A steel tray floor, 1.5 mm thick and 438 mm wide, carries computers and sags too much by itself. Design a member to go under it, across its width, in two places.

Take the middle of the member's line on the floor's underside as datum, x along the line. The floor has 3.2 mm holes at x 0 and ±189 on one line, and at x 0 and ±160 on the other. One design should serve both. Pressed recesses, 1.5 mm deep, run parallel to the line and start 8.5 mm from it at the closest. The tray's runners stand at x ±203.

The floor beside a member brings up to 100 N, spread over the width. The sag there is to stay under 2.5 mm. Indoors, 4,000 a year.

Bending stiffness for little weight calls for depth, so this is a channel with its web against the floor and its flanges down. It is 16 mm wide, which keeps 0.5 mm from the nearest recess, and 8 mm deep.

In 1.5 mm DC01 its second moment is about 230 mm⁴. As a beam by itself under 100 N spread along it, it sags 5 x 100 x 394³ / (384 x 210,000 x 230) = 1.6 mm, before the floor helps. The real sag is to be tested on a loaded tray.

The length of 394 mm leaves 6 mm to each runner. All five hole positions, 0, ±160 and ±189, are cut in every piece, so there is one part to stock, and it fits either way round. It is laser cut, bent twice and powder coated; three rivets hold it.

The model, in OpenSCAD:

```openscad
// Stiffener.

$fn = 96;

SHEET = 1.5;
RIVET_HOLE = 3.2;
STIFFENER_L = 394;
STIFFENER_W = 16;
STIFFENER_H = 8;
STIFFENER_ROWS = [-189, -160, 0, 160, 189];

eps = 0.01;

// Section of a bar along X, standing on the open side of the stiffener, with rounded top edges.
// It reaches below the open side by the given depth.
module block(width, height, r, below = 0) {
    translate([0, -STIFFENER_H])
        hull() {
            for (side = [-1, 1])
                translate([side * (width / 2 - r), height - r])
                    circle(r = r);
            translate([-width / 2, -below])
                square([width, height - r + below]);
        }
}

module stiffener() {
    difference() {
        rotate([90, 0, 90])
            linear_extrude(height = STIFFENER_L, center = true)
                difference() {
                    block(STIFFENER_W, STIFFENER_H, 2 * SHEET);
                    block(STIFFENER_W - 2 * SHEET, STIFFENER_H - SHEET, SHEET, below = eps);
                }

        for (x = STIFFENER_ROWS)
            translate([x, 0, -SHEET - eps])
                cylinder(d = RIVET_HOLE, h = SHEET + 2 * eps);
    }
}

stiffener();
```
